Needed: 2,000 a year of a light, cheap tie between a quadcopter's body and the middle of the brace that joins its two arms on one side. It fits against the undersides of the body's deck plate and of the brace, which are level with each other, and is held by one M3 screw from below at each end, 98 mm apart. When the motors pull fully, the brace end rises up to 8 mm while the body end stays flat. At the body end the neighbouring arm roots leave about 5 mm beyond the screw's centre.

A tie that must also follow an 8 mm rise should be thin. At 2 mm, with both ends held flat, the bending stress is at most about 3 × 8,000 × 2 × 8 / 98² = 40 MPa. At 3 mm it would be 60 MPa, beyond the 50 MPa that I allow phenolic laminate. That sheet is light and cheap, and the strut is drilled and routed from it in one set-up.

The strut is 9 mm wide with round ends, so it reaches 4.5 mm past each screw and stays clear of the arm roots. The 3.2 mm end holes leave 2.9 mm of laminate all round. Four slots, 7.5 by 3.2 mm, lie along the middle and leave the same 2.9 mm on each side.

The part in build123d (millimetres):

```python
"""Cross strut. From the brace, at the origin, to the deck plate's ear."""

from build123d import *

STRUT_T = 2
M3_CLEAR = 3.2
STRUT_L, STRUT_W = 98, 9
STRUT_SLOT, STRUT_SLOT_FIRST, STRUT_SLOT_PITCH, STRUT_SLOTS = (7.5, 3.2), 24.5, 19, 4

with BuildPart() as part:
    with BuildSketch():
        SlotCenterPoint((STRUT_L / 2, 0), (0, 0), STRUT_W)
        with Locations([(STRUT_SLOT_FIRST + k * STRUT_SLOT_PITCH, 0) for k in range(STRUT_SLOTS)]):
            SlotOverall(*STRUT_SLOT, mode=Mode.SUBTRACT)
    extrude(amount=STRUT_T)
    with Locations((0, 0), (STRUT_L, 0)):
        Hole(M3_CLEAR / 2)

result = part.part
```
